Needed: 20 pins a year, each hanging a gripper head from the tip of a robot's arm so that it swings freely. Measured from the arm's middle plane, the head's two 6 mm lugs have their inner faces at 60 mm; the right lug is bored 12 mm, the left one 8. Between them the arm turns on the pin in two polymer bushes of 12 mm bore, which lie from 43 to 58 mm on either side. At the middle plane a spring plunger in the arm presses a plastic pad on the pin with 50 N, to still the head's swing. So the pin must turn with the head, and securing it must not draw the lugs together. Head and load weigh 11 kg, with shocks of three times that, in a hosed, ammonia-laden house.

If nuts squeezed both lugs, the fork would close on the arm and the head would stick. So the pin is clamped in one lug only. Its 11.95 mm body ends in a shoulder on the left lug's inner face. A 7.95 mm spigot passes through that lug and takes an M8 nut, which fixes the pin to the head. The thread stops short of the length that bears in the lug. A full 8.00 mm, like the lug's bore, might not go in, so the spigot is turned to 7.95 mm, which gives it the same play as the body.

On the right the body runs through the 12 mm bore and stands 1 mm proud. Washer and nut seat on that shoulder, so the lug floats.

A shock puts 162 N on each side, 12.5 mm from bush to lug: about 12 MPa in bending. The plunger's 50 N, midway between bushes 101 mm apart, adds 8 at most. Stainless 303 turns easily and gives the bushes a surface that doesn't rust.

The part in build123d (millimetres):

```python
"""Wrist pin, along z from the arm's middle plane; its left end is at +z."""

import math
from build123d import *

PITCH = {3: 0.5, 4: 0.7, 5: 0.8, 6: 1, 8: 1.25, 10: 1.5}
PLATE = 6
MAST_Y = 60
PIVOT_D = 12
PIN_D = 8
PIN_PLAY = 0.05
PIN_PROUD = 0.5
PIN_EDGE = 0.2
BOOM_Y = 52


def outline(corners, place=lambda a, b: Vector(a, b, 0)):
    """A face inside straight lines with rounded corners."""
    points, runs = [place(*c[:2]) for c in corners], []
    for k, (p, c) in enumerate(zip(points, corners)):
        back, on = (points[k - 1] - p).normalized(), (points[(k + 1) % len(points)] - p).normalized()
        r, half = c[2] if len(c) > 2 else 0, math.acos(max(-1, back.dot(on))) / 2
        cut = r / math.tan(half)
        runs.append((p + back * cut, p + (back + on).normalized() * (r / math.sin(half) - r), p + on * cut) if r else (p,))
    edges = []
    for run, following in zip(runs, runs[1:] + runs[:1]):
        if len(run) > 1:
            edges.append(Edge.make_three_point_arc(*run))
        if (following[0] - run[-1]).length > 1e-6:
            edges.append(Edge.make_line(run[-1], following[0]))
    return Face(Wire(edges))


def lathe_section(profile):
    """Half the section of a turned piece, from (diameter, z) corners."""
    return outline(profile, lambda d, z: Vector(d / 2, 0, z))


def pin_profile(d, grip, thread, reach):
    """A pin with a shoulder at each end, PIN_PROUD beyond the grip, and a spigot for a nut outside it."""
    half, root = grip + PIN_PROUD, thread - 1.4 * PITCH[thread]
    end = [(d - PIN_PLAY, half - PIN_EDGE), (d - PIN_PLAY - 2 * PIN_EDGE, half), (thread, half), (thread, half + reach - PITCH[thread]), (root, half + reach)]
    return [(d, -z) for d, z in reversed(end)] + end


PINS = {"Pivot pin": (PIVOT_D, MAST_Y + PLATE, 8, 14), "Cross pin": (PIN_D, MAST_Y + PLATE, 5, 9), "Rod pin": (PIN_D, BOOM_Y + PLATE, 5, 9)}
WRIST_PIN_END = pin_profile(PIVOT_D, MAST_Y + PLATE + PIN_PROUD, *PINS["Pivot pin"][2:])[:5]
SPIGOT_D = PIN_D - PIN_PLAY  # turned to pass the left lug's bore; the M8 thread is cut on the same diameter
SPIGOT_END = pin_profile(PIVOT_D, MAST_Y - PIN_PROUD, PIN_D, PLATE + PINS["Pivot pin"][3])[5:]
WRIST_PIN = WRIST_PIN_END + [(SPIGOT_D if d == PIN_D else d, z) for d, z in SPIGOT_END]
outer = WRIST_PIN
inner = [(0, WRIST_PIN[-1][1]), (0, WRIST_PIN[0][1])]

with BuildPart() as part:
    revolve(lathe_section(outer + inner), Axis.Z)

result = part.part
```
